- The up and down key of a therapist's hand unit, found by thumb while watching the patient.
- Datum: centre of a key cluster on the circuit board's top face. This key's centre is 11.5 mm above or below that point.
- The centre key's opening reaches 5.8 mm toward it.
- The switch's plunger ends in a 3.5 mm pin whose top is 7 mm above the board. The key sits on it and may come down to 5 mm above the board.
- Travel is 0.3 mm at 3.4 N.
- The unit's front wall lies 12.4 to 14.4 mm above the board. Its opening will be cut to the key with 0.4 mm of play.
- Wiped with a damp cloth.
- Needed: 120 a year.

Shape tells the thumb which way the key scrolls, so it is an arrowhead, 9.5 mm long and 10 mm wide before its corners are rounded. Its flat end faces the centre key and starts 7.5 mm from the cluster's centre. With 0.4 mm of play, that leaves about 1.3 mm of wall between the two openings.

The key is 11.4 mm tall. Standing 5 mm above the board, it ends 2 mm proud of the front and is still 1.7 mm proud when pressed. The top edge is rounded by 0.8 mm.

Underneath, a 3.6 mm hole, 2 mm deep, fits over the plunger's pin and holds the glue. Printed, so small a hole can come out 0.1 to 0.2 mm tight, which is more than its play on the pin, so it is cleared to size with a flat-ended 3.6 mm drill before gluing.

It is printed in PA12 and dyed grey. A mould for 120 tiny caps a year would not pay.

The part in CadQuery (millimetres):

```python
"""Scroll key. The origin is on the plunger's axis at the key's underside, 5 mm above the board and 11.5 mm from the cluster's centre; x points away from that centre, z out of the front."""

import cadquery as cq

BOARD_T = 1.6
CONTROLLER_H = 24
KEYPAD_Z = 8
SWITCH_H = 5

KEY_H = CONTROLLER_H + 2 - KEYPAD_Z - BOARD_T - SWITCH_H

shape = [(-4, -5), (1, -5), (5.5, 0), (1, 5), (-4, 5)]

key = (
    cq.Workplane("XY")
    .polyline(shape)
    .close()
    .extrude(KEY_H)
    .edges("|Z and (not <X)")
    .fillet(2)
    .edges("|Z and <X")
    .fillet(1)
    .faces(">Z")
    .edges()
    .fillet(0.8)
    .faces("<Z")
    .workplane(origin=(0, 0, 0))
    .hole(3.6, 2)
)

result = key
```
